Lifting hook for a 5 t hoist in group FEM 2m, to DIN 15401, 600 a year. It carries 49 kN, and 61 kN at the load test, and must turn freely by hand under load. Heights count from the underside of the crosshead that it hangs in. The shank passes a 40.4 mm hole there, then a thrust bearing of 40 mm bore whose top is at 55 mm, and ends in an M36 nut 44 mm high. A 6 mm pin at 94 mm locks the nut. Headroom is precious, so the hook's seat should lie no more than 175 mm below the datum. A sprung latch, 66 mm long with cheeks 25 mm apart, closes the mouth on a 5 mm rivet. Slings may pull at 45 degrees to either side.

A hook must bend before it breaks, so it is drop forged in 42CrMo4, with the grain following the curve, then quenched and tempered. I take size 2.5 in class T, which the standard rates at 6.3 t in this group; size 1.6 has only 4 t.

The seat is 63 mm across and lies 155.5 mm below the crosshead. Beside it the section is 67 mm deep and 53 thick, a rounded trapezoid that is thickest near the inner face, where bending pulls hardest. I estimate about 200 MPa there, against a yield near 650.

The shank is turned to 39.96 mm for the bearing, then relieved to 30 mm before the thread: 49,050 / 707 = 69 MPa. The relief keeps the thread's end out of the loaded corner. Both corners of the relief have a radius of 2 mm, and the one where the shank meets the collar has 1.5 mm: in a sharp corner, with no radius at all, a crack can start and part the shank without warning. The collar stands 2 mm below the crosshead, so its radius ends 0.5 mm short of the crosshead's hole. A lug, 12 mm wide at its middle, takes the latch's rivet and leaves room for a spring on each side.

The part in CadQuery (millimetres):

```python
"""Hook. Its z = 0 is the middle of the seat's curve; the crosshead's underside, from which the brief counts, is at z = 124.
STRAP_END, THRUST_Z and HOOK_Z are heights from the axle of the block's sheaves."""

import cadquery as cq

EASY = 0.04
STRAP_END = -160
CROSSHEAD_H = 42
THRUST = (40, 68, 19)
THRUST_SUNK = 6
THRUST_Z = STRAP_END + CROSSHEAD_H - THRUST_SUNK
HOOK_NUT = (78, 44)
HOOK_SHANK = THRUST[0]
HOOK_THREAD = 36
HOOK_WAIST = 30
HOOK_NECK = 122
HOOK_PIN = 6
HOOK_COLLAR = 52
NUT_SLOT = (HOOK_PIN + 0.5, 10)
HOOK_RELIEF = (2, 10)
COLLAR_RADIUS, RELIEF_RADIUS = 1.5, 2  # in sharp corners a crack could start
HOOK_Z = STRAP_END - 2 - HOOK_NECK  # the middle of the hook's seat
HOOK_NUT_Z = THRUST_Z + THRUST[2] - HOOK_Z
HOOK_END, HOOK_PIN_Z = HOOK_NUT_Z + HOOK_NUT[1] + 3, HOOK_NUT_Z + HOOK_NUT[1] - NUT_SLOT[1] / 2
HOOK_ROWS = [((21, 126), (-21, 126), 42, 0), ((20, 101), (-25, 108), 42, 0), ((6, 70), (-45, 89), 45, 0.1), ((-13.5, 38), (-73, 64), 50, 0.6),
             ((-27, 16), (-92, 37), 53, 1), ((-31.5, 0), (-98.5, 0), 53, 1), ((-22.3, -22.3), (-68, -68), 50, 1), ((0, -31.5), (0, -89.5), 45, 0.8),
             ((22.3, -22.3), (58, -58), 39, 0.5), ((31.5, 0), (73, -7), 32, 0.2), ((38, 25), (70, 20), 25, 0), ((46, 40), (67, 38), 16, 0), ((54, 48), (62, 47), 6, 0)]
HOOK_SECTION = [(0, 0, 0), (0.04, 0.37, 0.6), (0.1, 0.6, 0.89), (0.24, 0.87, 1), (0.6, 0.96, 0.86), (0.93, 0.45, 0.55), (1, 0, 0)]
LATCH_AT = (34, 95)
LATCH_LUG = (8, 12)
LATCH_PIN = 5
LATCH_W = 25


def hook_section(inner, outer, thick, share):
    """Oval at neck and tip. Round the seat it is a trapezoid, thickest near the inner face, where the bend pulls hardest. The parting has the forging's draft."""
    a, b = cq.Vector(inner[0], 0, inner[1]), cq.Vector(outer[0], 0, outer[1])
    along, halves = (b - a).normalized(), []
    for s in (-1, 1):
        points = [a + (b - a) * f + cq.Vector(0, s * (oval + share * (full - oval)) * thick / 2, 0) for f, oval, full in HOOK_SECTION]
        halves.append(cq.Edge.makeSpline(points, [along * 0.14 + cq.Vector(0, s, 0), along * 0.14 - cq.Vector(0, s, 0)]))
    return cq.Wire.assembleEdges(halves)


def hook_forging():
    r, wide = LATCH_LUG
    foot = HOOK_NECK - 2  # the collar's top is turned along with the shank
    bend = cq.Workplane(obj=cq.Solid.makeLoft([hook_section(*row) for row in HOOK_ROWS]))
    above = cq.Workplane("XY", origin=(0, 0, foot)).circle(30).extrude(20)
    lug = (
        cq.Workplane("XZ")
        .center(LATCH_AT[0] - 10, LATCH_AT[1])
        .slot2D(20 + 2 * r, 2 * r)
        .extrude(wide / 2, both=True, taper=7)
    )
    return bend.cut(above), lug


def hook_shank():
    """The thrust bearing sits on the plain shank, under the thread's relief."""
    collar, shank, waist, thread = HOOK_COLLAR / 2, (HOOK_SHANK - EASY) / 2, HOOK_WAIST / 2, HOOK_THREAD / 2
    low, high = HOOK_NUT_Z + HOOK_RELIEF[0], HOOK_NUT_Z + HOOK_RELIEF[1]
    return (
        cq.Workplane("XZ")
        .moveTo(0, HOOK_NECK - 12)
        .lineTo(collar - 8, HOOK_NECK - 12)
        .lineTo(collar, HOOK_NECK - 6)
        .lineTo(collar, HOOK_NECK)
        .lineTo(shank + COLLAR_RADIUS, HOOK_NECK)
        .tangentArcPoint((-COLLAR_RADIUS, COLLAR_RADIUS))
        .lineTo(shank, low - 1)
        .lineTo(shank - 1, low)
        .lineTo(waist + RELIEF_RADIUS, low)
        .tangentArcPoint((-RELIEF_RADIUS, RELIEF_RADIUS))
        .lineTo(waist, high - RELIEF_RADIUS)
        .tangentArcPoint((RELIEF_RADIUS, RELIEF_RADIUS))
        .lineTo(thread, high + 1)
        .lineTo(thread, HOOK_END - 1)
        .lineTo(thread - 1, HOOK_END)
        .lineTo(0, HOOK_END)
        .close()
        .revolve(360, (0, 0, 0), (0, 1, 0))
    )


bend, lug = hook_forging()
pins = (
    cq.Workplane("XZ")
    .moveTo(*LATCH_AT)
    .circle(LATCH_PIN / 2)
    .moveTo(0, HOOK_PIN_Z)
    .circle(HOOK_PIN / 2)
    .extrude(LATCH_W, both=True)
)

result = bend.union(hook_shank()).union(lug).cut(pins)
```
